A child starts and stops a walking toy with this piece, which passes a fingertip's push to a latching switch under the deck. Heights are from the deck's top face, all on one vertical axis.

- Switch stem: 3.3 mm square, its top at -2.3 mm when out. Stroke 2.5 mm, force about 2 N.
- Switch body: its top is at -6.6 mm.
- Deck: a 7 mm hole between -2.0 and -2.6 mm, with a recess of about 9.2 mm above it. The deck is lowered on after this piece is on the switch.
- Toy plates with 7 mm holes, 5.9 mm thick, may be laid on the deck over it.
- It must work by fingertip alone, through the full stroke, and can't be allowed to come out of the toy.
- Make 20,000 a year.

The finger can push only as far as the deck, or the face of a plate laid on it, so the top has to stand out of either by the whole 2.5 mm stroke. The plate sets the height at 12.4 mm, from 4 mm below the deck's face to 8.4 mm above it. A button of 6.5 mm serves the bare deck only: under a plate its top lies 3.4 mm below the plate's face, where a fingertip can't work it. The price is that on the bare deck a sideways knock has a longer lever on the stem.

The body is 6.3 mm across at its foot and tapers by 1 degree, which leaves 0.37 mm a side in the deck's hole and at least 0.4 mm in any plate laid over it. A rim of 8.2 mm stays under the 7 mm hole, so the button is captive even if it works loose from the switch. The rim is 1.1 mm high and stops 0.3 mm under the deck; at full stroke the foot still clears the switch body by 0.1 mm.

It is moulded in ABS. A square socket, 0.05 mm under the stem's size and 1.7 mm deep, presses onto the stem. A 2.4 mm bore above it cores out the middle and leaves a 1.8 mm top. The upper edge is rounded 0.6 mm for the finger.

The model, in build123d:

```python
"""Button. z = 0 is its foot, 4 mm below the deck's top face, and z runs up.
HEIGHT (the deck's top face), BOARD_Z, BOARD_TOP and BUTTON_Z count from the underside of the toy's block."""

import math
from build123d import *

DRAFT = 1
WALL_DRAFT = 0.5  # only the default of drafted(); the body and the bore have DRAFT
PRESS = 0.05
HEIGHT = 36
THICK = 5.9  # a plate that lies on the deck
WALL = 1.8  # the button's top, over the bore
BOARD_Z = 19.6
BOARD_T = 1.6
BOARD_TOP = BOARD_Z + BOARD_T
SWITCH_OUT = 12.5
SWITCH_STEM = 3.3
SWITCH_TRAVEL = 2.5
BUTTON_D, BUTTON_SOCKET, BUTTON_BORE = 6.3, 1.7, 2.4  # it fits into the hole of a plate that lies on the deck
BUTTON_RIM_D, BUTTON_RIM_H = 8.2, 1.1  # under the deck
BUTTON_Z = BOARD_TOP + SWITCH_OUT - BUTTON_SOCKET
BUTTON_H = HEIGHT + THICK + SWITCH_TRAVEL - BUTTON_Z  # it stands out of a plate by the whole stroke
LOW = (Align.CENTER, Align.CENTER, Align.MIN)


def drafted(outline, plane, amount, angle=WALL_DRAFT, mode=Mode.ADD):
    """Extrudes an outline from a plane; it narrows on its way."""
    face = (plane * outline).face()
    return extrude(face, abs(amount), dir=plane.z_dir * math.copysign(1, amount), taper=angle, mode=mode)


def round_outline(at, diameter):
    with BuildSketch() as outline:
        with Locations(at):
            Circle(diameter / 2)
    return outline.sketch


with BuildPart() as button:
    drafted(round_outline((0, 0), BUTTON_D), Plane.XY, BUTTON_H, DRAFT)
    fillet(button.edges().group_by(Axis.Z)[-1], 0.6)
    Cylinder(BUTTON_RIM_D / 2, BUTTON_RIM_H, align=LOW)
    Box(SWITCH_STEM - PRESS, SWITCH_STEM - PRESS, BUTTON_SOCKET, align=LOW, mode=Mode.SUBTRACT)
    drafted(round_outline((0, 0), BUTTON_BORE), Plane.XY, BUTTON_H - WALL, DRAFT, Mode.SUBTRACT)

result = button.part
```
